- 40,000 a year, two in each vacuum interrupter.
- Job: a vacuum-tight joint between an alumina tube and a stainless cap, which also centres one on the other.
- Datum: the tube's end face, z = 0, positive toward the cap.
- Tube: bore Ø74 with a 0.5 mm chamfer, end face flat to Ø87.
- Cap: its flat rim, Ø77.6 inside and Ø80 outside, stands on the ring.
- A live shield of Ø67.5 passes through the middle and needs at least 1 mm all round.
- All joints are brazed at about 780 °C. Down to room temperature, steel shrinks by 18 and alumina by 7 millionths per kelvin.
- Outside air presses at 0.1 MPa; inside is high vacuum.

On cooling, the Ø80 cap shrinks about 0.7 mm more than the ceramic. Something soft has to give, or the ceramic is loaded. The ring is therefore 0.38 mm oxygen-free copper, which yields and takes silver-copper filler without plating.

It is blanked, drawn, restruck and pierced from one sheet, so every feature is a fold:

- A Ø73.3 pilot reaches 2 mm into the ceramic. Its 0.7 mm of play covers the copper's extra growth of about 0.6 mm in the furnace.
- A bead, 0.8 mm high, stands just inside the cap's rim and centres it.
- The flat between them and Ø86.5 seals on the ceramic below and the cap above.

The pilot's end turns inward to a Ø71 hole. That keeps the cut edge 1.5 mm from the ceramic and leaves 1.75 mm around the shield.

The part in FreeCAD (millimetres):

```python
"""Seal ring."""

import math

import FreeCAD as App
import Part
from FreeCAD import Vector

STRUCK_RADIUS = 1.5
BORE_D = 74
SEAL_D = 86.5
SEAL_T, SEAL_BORE, BEAD_W, BEAD_H = 0.38, 71, 2, 0.8  # the ring's bead centres the cap
PILOT_L, PILOT_PLAY = 2, 0.7  # its pilot centres it in the ceramic; the play closes in the furnace's heat


def sheet_side(points, radius, shift):
    """One side of the sheet: the middle line with its corners rounded, shifted to its left in the XZ plane."""
    y = Vector(0, 1, 0)
    edges = []
    start = points[0] + (points[1] - points[0]).normalize().cross(y) * shift
    for before, corner, after in zip(points, points[1:], points[2:]):
        u = (corner - before).normalize()
        v = (after - corner).normalize()
        n, m = u.cross(y), v.cross(y)
        half = u.getAngle(v) / 2
        setback = radius * math.tan(half)
        inset = radius * (1 / math.cos(half) - 1)
        arc_start = corner - u * setback + n * shift
        arc_middle = corner + (v - u).normalize() * inset + (n + m).normalize() * shift
        arc_end = corner + v * setback + m * shift
        edges.append(Part.LineSegment(start, arc_start).toShape())
        edges.append(Part.Arc(arc_start, arc_middle, arc_end).toShape())
        start = arc_end
    end = points[-1] + (points[-1] - points[-2]).normalize().cross(y) * shift
    edges.append(Part.LineSegment(start, end).toShape())
    return edges


def round_sheet(middle, radius, t):
    """A round shell of sheet, from its middle line."""
    upper = sheet_side(middle, radius, t / 2)
    lower = sheet_side(middle, radius, -t / 2)
    rim = Part.makeLine(upper[-1].Vertexes[-1].Point, lower[-1].Vertexes[-1].Point)
    centre = Part.makeLine(lower[0].Vertexes[0].Point, upper[0].Vertexes[0].Point)
    profile = Part.Face(Part.Wire(upper + [rim] + lower[::-1] + [centre]))
    return profile.revolve(Vector(0, 0, 0), Vector(0, 0, 1), 360)


def beaded_dish(d, t):
    """The seal ring before piercing; z = 0 is the ceramic's end."""
    pilot = (BORE_D - PILOT_PLAY - t) / 2
    foot, floor, crest = pilot + BEAD_W, t / 2 - PILOT_L, t / 2 + BEAD_H
    middle = [
        Vector(0, 0, floor),
        Vector(pilot, 0, floor),
        Vector(pilot, 0, crest),
        Vector(foot - BEAD_H, 0, crest),
        Vector(foot, 0, t / 2),
        Vector(d / 2, 0, t / 2),
    ]
    return round_sheet(middle, STRUCK_RADIUS * t, t)


cup = beaded_dish(SEAL_D, SEAL_T)
d = SEAL_BORE

result = cup.cut(Part.makeCylinder(d / 2, 2 * PILOT_L, Vector(0, 0, -2 * PILOT_L)))
Part.show(result)
```
